- We need the soft band that ties a wearer's thigh to the outer upright of a walking exoskeleton.
- The thigh is about 480 mm round at this height and wider than it is deep. It has no feeling, so pressure must be spread.
- The cuff hangs from a strap 30 mm wide on its outer side. Four 4 mm rivets join them, in a rectangle 16 mm across and 44 mm tall. The rectangle's centre is the datum.
- The hip drive's 36 N m reaches the thigh here, about 210 mm below the hip: 170 N forward or back.
- A helper must open it from the front, with the wearer seated, and refit it to a slightly different girth. Hook-and-loop tape, 38 mm wide and 80 mm long, is in stock.
- Four a year.

The cuff is one band of 3 mm fabric, cut in the flat so that the cut seals its edges. It is 105 mm tall: that spreads the 170 N, and takes two rows of 38 mm tape one above the other.

Laid round the leg it is an oval of about 184 × 105 mm inside, with 178 mm of the length left at the rivets' pad. The band is some 590 mm long, and its ends lap by 84 mm at the front. That covers the 80 mm tapes, and lets the helper draw the cuff tighter. The under end lies 5 mm inside the outer one, which is the cloth and both halves of the tape.

Four 4.2 mm holes on the outer side match the strap's rivets, centred on the band's height so that the pull doesn't tip it. Each rivet carries about 43 N.

The rivets' inner heads, 7 mm across, stand 2.4 mm proud of the band. Bare, they would press into a thigh that can't feel them, so a pad of firm 5 mm foam, 40 mm across and 80 mm tall, covers them. A 9 mm hole in the foam for each head leaves 2.6 mm above it, and a face of 1 mm cloth closes the holes. The pad is therefore sewn in after the rivets are set. Its foam is skived at 45° all round, so that no square edge presses instead. It is no wider because the band bends sharply 14 mm behind the datum, where more foam would crease.

CAD program (FreeCAD, mm):

```python
"""Thigh cuff. Binds the thigh to the upright. It opens at the front, where its ends lap on hook-and-loop tape.

The datum, the centre of the four rivets, is at (0, 0, -60.5), and x = 0 is the middle of the strap, which is 1.5 thick.
On the left leg +X points outward, -Y forward and +Z up; the right leg takes the same cuff turned over.
"""

import math
import FreeCAD as App
import Part
from FreeCAD import Vector

RIVET_HOLE = 4.2
WEB_T = 1.5
CUFF_T = 3
TAPE_T = 1
CUFF_L = 192
CUFF_W = 118
CUFF_H = 105
CUFF_LAP = (-130, -46)
CUFF_Z = -8 - CUFF_H / 2
CUFF_RIVETS = [(y, CUFF_Z + z) for y in (-8, 8) for z in (22, -22)]
PAD_T, PAD_FACE, PAD_W, PAD_H = 5, 1, 40, 80  # foam, its cloth face, and the pad's width and height
HEAD_ROOM = 9  # the hole in the foam for a rivet's inner head, 7 across and 2.4 high

CUFF_UNDER = CUFF_T + 2 * TAPE_T - CUFF_W / 2
CUFF_R = (CUFF_W / 2 - CUFF_UNDER) / 2
# Corners of the path and their radii: (x, y, radius)
CUFF = [(CUFF_LAP[0], -CUFF_W / 2, 0), (0, -CUFF_W / 2, 42), (0, 20, 10), (-70, CUFF_W / 2, 60), (-CUFF_L, CUFF_W / 2, CUFF_R), (-CUFF_L, CUFF_UNDER, CUFF_R), (CUFF_LAP[1], CUFF_UNDER, 0)]


def left(way):
    """The direction to the left of a heading."""
    return Vector(-way.y, way.x, 0)


def legs(path, lay=0):
    """The straights and bends of a path that turns left at its rounded corners, drawn at a distance to its left."""
    points = [Vector(x, y, 0) for x, y, _ in path]
    way = (points[1] - points[0]).normalize()
    here = points[0] + left(way) * lay
    found = []
    for k in range(1, len(points) - 1):
        radius = path[k][2]
        onward = (points[k + 1] - points[k]).normalize()
        back = radius * math.tan(way.getAngle(onward) / 2)
        centre = points[k] - way * back + left(way) * radius
        start = centre - left(way) * (radius - lay)
        middle = centre - (left(way) + left(onward)).normalize() * (radius - lay)
        end = centre - left(onward) * (radius - lay)
        if here.distanceToPoint(start) > 1e-6:
            found.append(Part.LineSegment(here, start).toShape())
        found.append(Part.Arc(start, middle, end).toShape())
        here, way = end, onward
    found.append(Part.LineSegment(here, points[-1] + left(way) * lay).toShape())
    return found


def drape(path, lay, t, low, high):
    """A band of even thickness, from lay to lay + t on the left of its path, between two heights."""
    outer, inner = legs(path, lay), legs(path, lay + t)
    first = Part.LineSegment(inner[0].Vertexes[0].Point, outer[0].Vertexes[0].Point).toShape()
    last = Part.LineSegment(outer[-1].Vertexes[-1].Point, inner[-1].Vertexes[-1].Point).toShape()
    profile = Part.Face(Part.Wire([*outer, last, *reversed(inner), first]))
    profile.translate(Vector(0, 0, low))
    return profile.extrude(Vector(0, 0, high - low))


def cuff_rivets():
    """Where the rivets enter the strap, on its outer face."""
    return [Vector(WEB_T / 2, y, z) for y, z in CUFF_RIVETS]


def cuff_pad():
    """Covers the inner heads of the rivets, and is sewn in after they are set. Its foam is skived all round; it is drawn 0.5 into the band, to join it."""
    x = -WEB_T / 2 - CUFF_T - PAD_T - PAD_FACE
    pad = Part.makeBox(PAD_T + PAD_FACE + 0.5, PAD_W, PAD_H, Vector(x, -PAD_W / 2, CUFF_Z - PAD_H / 2))
    return pad.makeChamfer(PAD_T, [e for e in pad.Edges if e.CenterOfMass.x < x + 0.01])


part = drape(CUFF, WEB_T / 2, CUFF_T, CUFF_Z - CUFF_H / 2, CUFF_Z + CUFF_H / 2)
part = part.fuse(cuff_pad()).removeSplitter()

inward = Vector(-1, 0, 0)
holes = [Part.makeCylinder(RIVET_HOLE / 2, 2 * CUFF_T, place, inward) for place in cuff_rivets()]
part = part.cut(holes)
# The holes in the foam end under its cloth face
rooms = [Part.makeCylinder(HEAD_ROOM / 2, PAD_T, place + inward * (WEB_T + CUFF_T), inward) for place in cuff_rivets()]
part = part.cut(rooms)

result = part.removeSplitter()
Part.show(result)
```
